On the side of a picker's column sits an electric box, and this part is its back and floor. Measure from the column's flat face, midway between its two upper M5 threads: these are 31 mm to each side, with two more 120 mm lower, and a cable opening 40 mm wide lies 11 to 71 mm below. The removable cover is 91 mm wide inside, reaches from 58.5 mm above to 224 below, stands 38.5 mm out inside, and has a 28.5 mm inner radius at its upper right corner; M4 screws enter its sides 11 mm out, at 10 above and 205 below. The panel carries a control board with holes 68 by 106 mm apart, centred 147 mm below, an earth stud, and a downward press connector with a 56 by 20 mm opening and screws 70 by 17.5 mm apart, centred 22.5 mm out. Oil mist and plastic dust are about; 400 a year.

One folded sheet can be back, floor and cover mount at once, so I cut it by laser from 2 mm DC01 and powder coat it.

Two side lips, 18 mm deep, stand inside the cover and take its screws. Lips of 91 mm over both would take all the room the cover has, and powder coat on the four faces takes about 0.3 mm more, so the cover would bind. Each lip therefore stands 0.3 mm further in, at 90.4 mm over both, which leaves about 0.3 mm of play after coating. Sheet of 2 mm is too thin for a good M4 thread, so the lips hold clinch nuts. The lips end below the top; above them the back goes on flat and follows the cover's round corner with 0.3 mm of gap, which shuts the box up to the roof.

At the bottom the sheet folds out into a sill, 3 mm above the cover's edge and 0.5 mm short of its front. It closes the floor and carries the connector, so the plug's pull goes into the column and the cover comes off without the connector.

Clinched standoffs hold the board. A 25 mm grommet hole, 55 mm below the upper screws, lies over the column's cable opening.

The part in CadQuery (millimetres):

```python
"""Electric panel. The column's flat face is at y = -60, and the middle of its upper M5 threads at x = 0, z = -45.
Z is up; the box stands out toward -y, where the operator is."""

import cadquery as cq

SIDES = (-1, 1)
CLEARANCE = {3: 3.4, 4: 4.5, 5: 5.5, 6: 6.6, 8: 9, 10: 11}
CLINCH = {3: (4.2, 6.3, 1.5), 4: (5.4, 7.9, 2)}  # shank, body, height

COLUMN_HALF = 60
PANEL_SCREWS = [(s * 31, z) for z in (-45, -165) for s in SIDES]
THIN, THICK = 1.5, 2  # covers; panels and brackets
BOX_HALF = 47
BOX_Z = (-269, 15)
BOX_CORNER = 30
BOX_EDGE = 3
PANEL_LIP = 78
SILL_Z, SILL_Y, BOX_SEAM = BOX_Z[0] + 3, -98, 0.3
PANEL_HALF = BOX_HALF - THIN - BOX_SEAM  # powder coat on panel and cover takes half of this gap
BOX_SCREWS = [(-71, -35), (-71, -250)]
GROMMET_AT = (0, -100)
GROMMET_D = 25
EARTH_AT = (-28, -20)
BOARD_Z = -192
STANDOFF = (4.2, 10)
BOARD_SCREWS = [(a * 34, b * 53) for a in SIDES for b in SIDES]
SOCKET_Y = -82.5
SOCKET_CUT = (56, 20)
SOCKET_SCREWS = [(a * 35, SOCKET_Y + b * 8.75) for a in SIDES for b in SIDES]  # housing size 10A, 70 x 17.5

PANEL_WEB = 2 * (PANEL_HALF - 2.5 * THICK)
STANDOFFS = [(x, BOARD_Z + z) for x, z in BOARD_SCREWS]

roof, lips = BOX_Z[1] - THIN - BOX_SEAM, (SILL_Z + 8, -20)
back, front = -COLUMN_HALF, -COLUMN_HALF - THICK  # the two faces of the panel
bend = 2 * THICK  # outer radius of the bends
UPRIGHT = (True, False, False)

# a panel on the column, with a lip at each edge for the cover's screws
channel = (
    cq.Workplane("XY", origin=(0, -PANEL_LIP, lips[0]))
    .box(2 * PANEL_HALF, PANEL_LIP - COLUMN_HALF, lips[1] - lips[0], centered=UPRIGHT)
    .edges("|Z and >Y")
    .fillet(bend)
    .faces("<Y or >Z or <Z")
    .shell(-THICK)
)
web = cq.Workplane("XY", origin=(0, front, lips[0])).box(
    PANEL_WEB, THICK, roof - BOX_CORNER - lips[0], centered=UPRIGHT
)

# its head shuts the box up to the roof
head_z = lips[1] + THICK
head = (
    cq.Workplane("XY", origin=(0, front, head_z))
    .box(2 * PANEL_HALF, THICK, roof - head_z, centered=UPRIGHT)
    .edges("|Y and >X and >Z")
    .fillet(BOX_CORNER - THIN - BOX_SEAM)
)

# the sill carries the press connector, and shuts the box below
sill_top = SILL_Z + THICK
sill_end = sill_top - THICK / 2 + 10
sill = (
    cq.Workplane("YZ")
    .moveTo(back, sill_end)
    .lineTo(back, SILL_Z + bend)
    .tangentArcPoint((back - bend, SILL_Z), relative=False)
    .lineTo(SILL_Y, SILL_Z)
    .lineTo(SILL_Y, sill_top)
    .lineTo(back - bend, sill_top)
    .tangentArcPoint((front, SILL_Z + bend), relative=False)
    .lineTo(front, sill_end)
    .close()
    .extrude(PANEL_WEB / 2, both=True)
)
sill_plate = (
    cq.Workplane("XY", origin=(0, SILL_Y, SILL_Z))
    .box(2 * PANEL_HALF, back - 2.5 * THICK - SILL_Y, THICK, centered=UPRIGHT)
    .edges("|Z and <Y")
    .fillet(BOX_EDGE)
)

panel_holes = (
    cq.Workplane("XZ", origin=(0, back, 0))
    .pushPoints([GROMMET_AT])
    .circle(GROMMET_D / 2)
    .pushPoints(PANEL_SCREWS)
    .circle(CLEARANCE[5] / 2)
    .pushPoints(STANDOFFS)
    .circle(STANDOFF[0] / 2)
    .pushPoints([EARTH_AT])
    .circle(4 / 2)
    .extrude(THICK)
)
socket_holes = (
    cq.Workplane("XY", origin=(0, 0, SILL_Z))
    .moveTo(0, SOCKET_Y)
    .rect(*SOCKET_CUT)
    .pushPoints(SOCKET_SCREWS)
    .circle(CLINCH[3][0] / 2)
    .extrude(THICK)
)
box_nuts = (
    cq.Workplane("YZ")
    .pushPoints(BOX_SCREWS)
    .circle(CLINCH[4][0] / 2)
    .extrude(PANEL_HALF, both=True)
)

result = (
    channel.union(web)
    .union(head)
    .union(sill)
    .union(sill_plate)
    .cut(panel_holes)
    .cut(socket_holes)
    .cut(box_nuts)
)
```
